Workshop floors are seldom flat, so the two front legs of a sheet metal shear need feet that can be levelled and then anchored. The leg is an upright 80 mm square tube at the table's front corner; the person feeding sheet stands right beside it, so nothing may project past its outer faces, while the space under the table is free. Each foot takes one M12 floor anchor with a 24 mm washer and an M8 × 20 levelling screw, worked from above, and should survive 4.3 kN, which is more than the whole machine and its sheet weigh; 400 a year.

The foot is a flat S235 plate, laser-cut, 122 × 80 × 8 mm, with one hole tapped, and welded under the leg. It is flush with the leg on three sides and extends 42 mm on the fourth, under the table, where nobody steps on it.

That toe holds both fixings. The 14 mm anchor hole is 22 mm from the leg's face, so the washer leaves 10 mm for the weld. The M8 thread is 18 mm from the face and 25 mm to one side, clear of the washer. An 8 mm plate gives it a thread one diameter long.

When the levelling screw lifts the foot, the toe bends at the leg. The screw stands only 15 mm from the plate's edge, so the full width does not share the load: spreading at 45°, it reaches 15 + 18 = 33 mm of the plate at the leg's face. 4.3 kN × 18 mm on a section 33 × 8 mm gives about 220 MPa, only just under the 235 MPa at which the steel yields. The corners are rounded to 2 mm.

The part in OpenSCAD (millimetres):

```openscad
// Short foot.

$fn = 96;

LEG = 80;
FOOT_T = 8;
SHORT_FOOT = 122;
ANCHOR = 14;  // for M12 anchors
ANCHOR_EDGE = 20;
JACK_OUT = 58;
JACK_ASIDE = 25;
CORNER_R = 2;
eps = 0.01;

module hole(at, d, depth) {
    translate([at[0], at[1], at[2] - eps])
        cylinder(d = d, h = depth + 2 * eps);
}

// Origin: under the leg's middle; the toe points to +x.
module foot(length) {
    difference() {
        linear_extrude(FOOT_T)
            offset(r = CORNER_R) offset(delta = -CORNER_R)
                translate([-LEG / 2, -LEG / 2])
                    square([length, LEG]);
        hole([length - LEG / 2 - ANCHOR_EDGE, 0, 0], ANCHOR, FOOT_T);
    }
}

difference() {
    foot(SHORT_FOOT);
    hole([JACK_OUT, JACK_ASIDE, 0], 8, FOOT_T);
}
```
